- At the top of a lift mast, a belt idler turns between two upright plates. This is one of them. It also carries the cap plate above.
- Datum: top face of the base plate, on the column's centreline; y rearward, z up.
- Base plate: y from -53 to 56. Its edge is flush with the outside of the outer of the two plates. Screw heads, 14 mm across, stand on it at y = -42 and 42, 2 mm from each plate's idler side. Cap plate: underside at z = 116, y from -32 to 42.
- Idler axle: 20 mm, at y = -14, z = 58. It must slide 8 mm up and down to tension the belt, and must not move fore and aft. Two screws hang it from the cap.
- Loads: the belt pulls the cap down with 3 kN at peak, shared by two plates. When the robot is lifted by its eyes, one plate takes 2.1 kN upward.
- Dry indoor use, hidden under a cover.
- 200 a year.

The plate has two jobs: a strut between base and cap, and a guide for the axle. A 6 mm laser-cut plate of S235, welded top and bottom, does both without machining.

The guide is an upright slot, 20.3 mm wide and 36 mm long overall. It leaves the 20 mm axle 0.3 mm of play fore and aft and 16 mm of travel. The belt's pull goes through the hanging screws into the cap, so the slot's ends carry nothing.

Beside the slot at least 61 mm of width remains, and the top is 59 mm wide. Lifting by the eyes gives 2,100 / (59 x 6) = 6 MPa there, so strength is ample; 6 mm is chosen for easy fillet welds to the thicker plates. At the foot a 4 mm fillet goes on the idler's side only, from y = -33 to 33, clear of the screw heads. Its throat is 2.8 mm and its lever to the plate's middle 4 mm, so lifting bends it with 2,100 x 4 / (66 x 2.8² / 6) = 97 MPa and pulls with 11 more; such a weld bears about 200. The foot is 95 mm wide and the top 59 mm, so each edge stays on its neighbour.

The model, in CadQuery:

```python
"""Head cheek. Here z counts from the floor: the base plate's top face, the brief's datum, is at z = 4362."""

import cadquery as cq

B6004 = (20, 27, 42, 12)
COLUMN_TOP = 4352
SHAFT_Y = -14
IDLER_Z = 4420
TAKE_UP = 16
HEAD_T = 10
CHEEK_T = 6
CAP_Z = 4478
HEAD_TOP = COLUMN_TOP + HEAD_T

cheek = (
    cq.Workplane("YZ")
    .polyline([(-50, HEAD_TOP), (45, HEAD_TOP), (27, CAP_Z), (-32, CAP_Z), (-50, IDLER_Z)])
    .close()
    .moveTo(SHAFT_Y, IDLER_Z)
    .slot2D(B6004[0] + TAKE_UP, B6004[0] + 0.3, 90)
    .extrude(CHEEK_T / 2, both=True)
)

result = cheek
```
